When a lift's slide reaches the end of its travel, an arm on it strikes a buffer. The arm is clamped to the slide's left face by screws in vertical slots, so a hard hit could drive it along them. Give the arm a positive hold. We need 30 a year.

The arm is a steel plate, 54 mm high, and its inner face stands 6 mm off the slide's left face. The slide is an 80 x 80 aluminium profile. Two 9 mm holes run through it from back to front, 20 mm in from its left face and 16 mm above and below the arm's middle. At the front both open into a vertical slot, 12.2 mm deep, which is 8 mm wide between its 4.5 mm thick lips and 16 mm wide behind them. M8 screws come through them and stand 8 mm out of the front face.

In front of the slide there is 75 mm of height between guide parts, of which 30 mm lies above the arm's middle. Air tubes pass 14.5 mm in front. The hit is estimated at 5.4 kN, up or down.

The hold has to cross the slots, so the lug reaches round the slide's corner on to its front face, where screws through the slide, held in steel sleeves in the front slot's lips, lock it in height. It is a block of S355, sawn from flat bar, tapped and welded inside the arm, then coated with it.

It is 12 mm thick, which leaves 2.5 mm to the air tubes and more thread than the 8 mm that the screws reach. The height is the arm's 54 mm, for the longest weld, and stays 3 mm under the guide part above.

From the arm it extends 40 mm, of which 6 bridge the gap and 34 lie on the slide. The two M8 threads are 26 mm from the arm and 16 mm above and below the middle.

Each screw takes 2.7 kN. In the open slot the screws are too weak for that: an M8 screw passes freely between the front slot's lips and first bears on the slot's floor, 12.2 mm behind the lug. There 2.7 kN x 12.2 mm over 31 mm³ is 1050 MPa, and class 8.8 yields at 640. So the slide's designer is asked to drill the slot's lips out to 14 mm at each screw and to press in a steel sleeve, 14 mm outside, 8.4 mm inside and 9 mm long, flush with the front face. The arm isn't fitted to a slide without them. Each screw then takes its load across its shank, 74 MPa on 36.6 mm², and its sleeve presses on the lips with 100 MPa on 27 mm², which the aluminium bears. The lug bends between weld and screws with 5.4 kN x 26 mm, which over 5830 mm³ is 24 MPa.

The model, in OpenSCAD, has only the lug, as the sleeves belong to the slide:

```openscad
// Stop arm lug.

$fn = 96;

CELL = 40;
STOP_ARM_H = 54;
PACKER_T = 6;
STOP_ARM_ROWS = [-16, 16];
STOP_LUG_W = 40;
STOP_LUG_T = 12;
STOP_LUG_SCREWS = [for (z = STOP_ARM_ROWS) [-CELL / 2, z]];
eps = 0.01;

module holes(d, points) {
    for (p = points)
        translate([p[0], p[1], -eps])
            cylinder(d = d, h = STOP_LUG_T + 2 * eps);
}

difference() {
    translate([0, -STOP_ARM_H / 2, 0])
        cube([STOP_LUG_W, STOP_ARM_H, STOP_LUG_T]);
    holes(8, [for (s = STOP_LUG_SCREWS) [PACKER_T + CELL + s[0], s[1]]]);
}
```
